This piece ends a 70 mm² stranded copper cable and bolts it to a flat busbar. Take the centre of the bolt hole on the bar's face as zero.

- Bolt: M10 on the zero axis, 20 kN of preload, through a conical spring washer on a flat washer 25 mm across and 4 mm thick.
- Bar: 25 mm wide, under the piece.
- Cable: from above, parallel to the bolt, its axis 22.5 mm away on the bar's centre line; bare conductor 10.7 mm across.
- Crimping: two crimps, each 5 mm wide, by a hexagon die 13 mm across flats.

It carries 200 A continuously and 8 kA for a second, no hotter than its cable. The cable pulls with 100 N, and with 4.2 kN in a test that holds the barrel. Expect damp air and 125 °C. Limits: 30 mm high, 50 mm long, 45 g. We need 100,000 a year. The shop can't press or tightly bend tube.

With tube ruled out, I forge the lug hot from copper ETP rod, which also leaves it soft for crimping, then drill, face, tumble and tin it.

A barrel of 15.5 mm with an 11.5 mm bore has 85 mm² of wall; with the conductor that fills the die's 146 mm² to 106%. The bore runs 20 mm deep for two crimps, with a 1.2 mm entry cone and the drill's point as floor.

The palm, 22 mm wide and 3.4 mm thick, keeps the cable's 70 mm² up to the hole. The washer spreads 20 kN over about 343 mm², or 58 MPa, where soft copper bears about 70. A foot blend of only 1 mm stays 1.25 mm clear of the washer.

The heel curves up on a 22 mm radius, which saves copper and leaves 1.6 mm under the bore. The cable's 100 N bends the palm with 25 MPa; the 4.2 kN test puts 50 to 55 in the barrel.

The part in build123d (millimetres):

```python
"""Lug."""

from math import radians, tan
from build123d import *

HOLE_D = 10.5  # M10, ISO 273 fine
HOLE_EDGE_R = 0.2  # tumbled
PALM_W = 22
PALM_T = 3.4
TIP = 12.5  # hole to tip
TIP_R = 25
TIP_EDGE_R = 0.5
FOLD_R = 1  # the long edges
EDGE_DRAFT = 2  # between their rounds
TAPER_X = 9  # from here the palm narrows into the barrel
TAPER_R = 36
TAPER_ANGLE = 28
HEEL_X = 15
HEEL_R = 22  # back and underside
BARREL_X = 22.5  # hole to barrel axis
BARREL_D = 15.5  # light series, for a hexagon die of 13 across flats
BORE_D = 11.5  # as in DIN 46235, for a 70 mm2 conductor of IEC 60228 class 2
HEIGHT = 26.5
FOOT_R = 1
ENTRY = 1.2  # 45 degree cone that gathers the strands
RIM_R = 0.5
BORE_DEPTH = 20  # at full diameter: room for two crimps 5 wide
FLOOR_ANGLE = 118  # the drill's point stops and centres the conductor
FLOOR_DEPTH = BORE_D / 2 / tan(radians(FLOOR_ANGLE / 2))
LENGTH = TIP + BARREL_X + BARREL_D / 2
TIP_CENTRE = TIP_R - TIP


def above_underside(lift):
    """All that lies more than `lift` above the underside of palm and heel."""
    with BuildPart() as room:
        with BuildSketch(Plane.XZ):
            with Locations((HEEL_X - LENGTH, HEEL_R)):
                SlotCenterToCenter(2 * LENGTH, 2 * (HEEL_R - lift))
        extrude(amount=PALM_W, both=True)
    return room.part


def outer_form():
    """Palm, heel and solid barrel, with their blends."""
    below = Plane.XY.offset(-PALM_T)
    with BuildPart() as form:
        # Palm: narrows and turns up toward the barrel, and ends inside it
        with BuildSketch(below):
            with BuildLine():
                side = Polyline((-2 * TIP, 0), (-2 * TIP, PALM_W / 2), (TAPER_X, PALM_W / 2))
                taper = JernArc(side @ 1, side % 1, TAPER_R, -TAPER_ANGLE)
                Line(taper @ 1, ((taper @ 1).X, 0))
                mirror(about=Plane.XZ)
            make_face()
        extrude(amount=HEIGHT)
        sides = [face for face in form.faces() if abs(face.center().Y) > FOLD_R]
        draft(sides, Plane.XY.offset(PALM_T - FOLD_R), -EDGE_DRAFT)
        add(above_underside(PALM_T), mode=Mode.SUBTRACT)
        fillet([edge for edge in form.edges(Select.NEW) if abs(edge.center().Y) > FOLD_R], FOLD_R)
        # Barrel, with the blend round its foot
        with BuildSketch(below):
            with Locations((BARREL_X, 0)):
                Circle(BARREL_D / 2)
        extrude(amount=PALM_T + HEIGHT)
        fillet([edge for edge in form.edges(Select.NEW) if edge.center().Z > 0], FOOT_R)
        # Contact face and heel
        add(above_underside(0), mode=Mode.INTERSECT)
        fillet([edge for edge in form.edges(Select.NEW) if edge.center().X > -TIP], FOLD_R)
        # Tip
        with BuildSketch(below):
            with Locations((TIP_CENTRE, 0)):
                Circle(TIP_R)
        extrude(amount=2 * HEIGHT, mode=Mode.INTERSECT)
        fillet(form.edges(Select.NEW), TIP_EDGE_R)
        # Rim
        fillet(form.edges().sort_by(Axis.Z)[-1], RIM_R)
    return form.part


with BuildPart() as lug:
    add(outer_form())
    # Bore and entry cone
    with BuildSketch(Plane.XZ):
        with Locations((BARREL_X, HEIGHT - BORE_DEPTH)):
            Polygon((0, -FLOOR_DEPTH), (BORE_D / 2, 0), (BORE_D / 2, BORE_DEPTH), (0, BORE_DEPTH), align=None)
    revolve(axis=Axis((BARREL_X, 0, 0), (0, 0, 1)), mode=Mode.SUBTRACT)
    chamfer(lug.edges().group_by(Axis.Z)[-1].sort_by(SortBy.LENGTH)[0], ENTRY)
    # Bolt hole
    Hole(HOLE_D / 2)
    fillet(lug.edges(Select.NEW).filter_by(GeomType.CIRCLE), HOLE_EDGE_R)

result = lug.part
```
